On a rolling gripper, a bought spring plunger locks the tool at both ends of its quarter turn, and a holder for it is needed on the fixed hub, 25 a year, in dust and heat. The hub has a flat 55 mm from the roll axis and 69 mm wide; the plunger, with an M20 thread 33 mm long under its head and a 10 mm pin, must stand parallel to the axis at 105 mm radius, its thread ending about 1 mm above a turning plate with the holes. Screw heads on that plate rise 10 mm and pass underneath, and an operator's push of 200 N on a handle 0.8 m out loads the pin with 1.5 kN.

Thread length and screw heads decide the height. The plunger's head must sit 34 mm above the turning plate, and the heads need 10 mm, so at most 24 mm is left. A plate 20 mm thick gives the M20 thread one full diameter and still clears the heads by 4 mm.

At its root the lug is 68 mm wide, which just fits the 69 mm flat and gives the longest weld. From there it narrows to 50 mm, with rounded corners 25 mm beyond the plunger.

The 1.5 kN acts 50 mm from the weld and bends the root with 75 N m, only about 5 MPa. It meets the pin some 28 mm below the lug's middle, so it also twists the root with about 43 N m, which adds 6 MPa of shear. Both are small for S355, so thread and weld set the size, not strength.

It is laser-cut from S355, which welds readily to the hub. The plunger's hole is left out of the laser cutting, and is drilled and tapped after welding, so that heat cannot tilt the plunger.

CAD program (FreeCAD, mm):

```python
"""Latch lug."""

import FreeCAD as App
import Part
from FreeCAD import Vector

PLATE = 20
HUB_FLAT = 55
LATCH_R = 105

outline = Part.makePolygon([
    Vector(HUB_FLAT, 34, 0),
    Vector(LATCH_R + 25, 25, 0),
    Vector(LATCH_R + 25, -25, 0),
    Vector(HUB_FLAT, -34, 0),
    Vector(HUB_FLAT, 34, 0),
])
piece = Part.Face(outline).extrude(Vector(0, 0, PLATE))

# Round the two upright edges at the outer end
corners = [
    e for e in piece.Edges
    if abs(e.CenterOfMass.x - (LATCH_R + 25)) < 0.01
    and abs(e.CenterOfMass.z - PLATE / 2) < 0.01
]
piece = piece.makeFillet(20, corners)

piece = piece.cut(Part.makeCylinder(20 / 2, PLATE, Vector(LATCH_R, 0, 0)))

result = piece
Part.show(result)
```
